Coolant enters and leaves the heated block of a throttle body through two of these hose connections, so 400,000 are needed a year. Each fits a hole in an aluminium casting, 7 mm in diameter and 11 mm deep, with a 30 degree lead-in; behind it the passage narrows to 5.2 mm. A rubber hose of 7 mm bore is pushed on and clamped, and there is 30 mm of free length in front of the casting. The coolant reaches 2 bar and the engine runs from -40 to 140 °C. At least 5 mm must stay clear for the flow, and the joint to the casting must stay tight for life without service.

A plain tube does this job, so I turn it from brass C360, which cuts quickly and resists coolant. The bore is 5.2 mm, matching the passage behind.

The seat is 7.05 mm, 0.05 mm tight in its hole. At 2 bar the pressure pushes outward with only 0.2 x π x 3.5² = 8 N, so the press fit has little to hold. Tightness is the harder part: a groove 0.3 mm deep near the inner end keeps a ring of sealant that pressing would otherwise wipe off. The first 2 mm taper from 6.45 mm to guide the nipple in. Under the groove the wall is still 0.6 mm.

Outside, 23 mm stands free. A 7.8 mm bead near the end keeps the clamped hose from sliding off, and the tip tapers to 6.65 mm so that the hose starts easily.

The part in CadQuery (millimetres):

```python
"""Nipple."""

import cadquery as cq

NIPPLE_D = 7
NIPPLE_BORE = 5.2
NIPPLE_BEAD = 7.8
NIPPLE_OUT = 23
NIPPLE_IN = 11
NIPPLE_FIT = 0.05
SEALANT_Z = -9
SEALANT_H = 0.3


def nipple_profile():
    """From the press seat, whose groove holds the sealant, to the hose's bead."""
    crest = (NIPPLE_D + NIPPLE_FIT) / 2
    root = crest - SEALANT_H
    groove = [(crest, SEALANT_Z), (root, SEALANT_Z), (root, SEALANT_Z + 0.5), (crest, SEALANT_Z + 1.5)]
    return [(root, -NIPPLE_IN), *groove, (crest, NIPPLE_OUT - 5.5),
            (NIPPLE_BEAD / 2, NIPPLE_OUT - 4), (NIPPLE_BEAD / 2, NIPPLE_OUT - 1.5), (root + 0.1, NIPPLE_OUT)]


nipple = (
    cq.Workplane("XZ")
    .polyline([(NIPPLE_BORE / 2, -NIPPLE_IN), *nipple_profile(), (NIPPLE_BORE / 2, NIPPLE_OUT)])
    .close()
    .revolve(360, (0, 0, 0), (0, 1, 0))
)

result = nipple
```
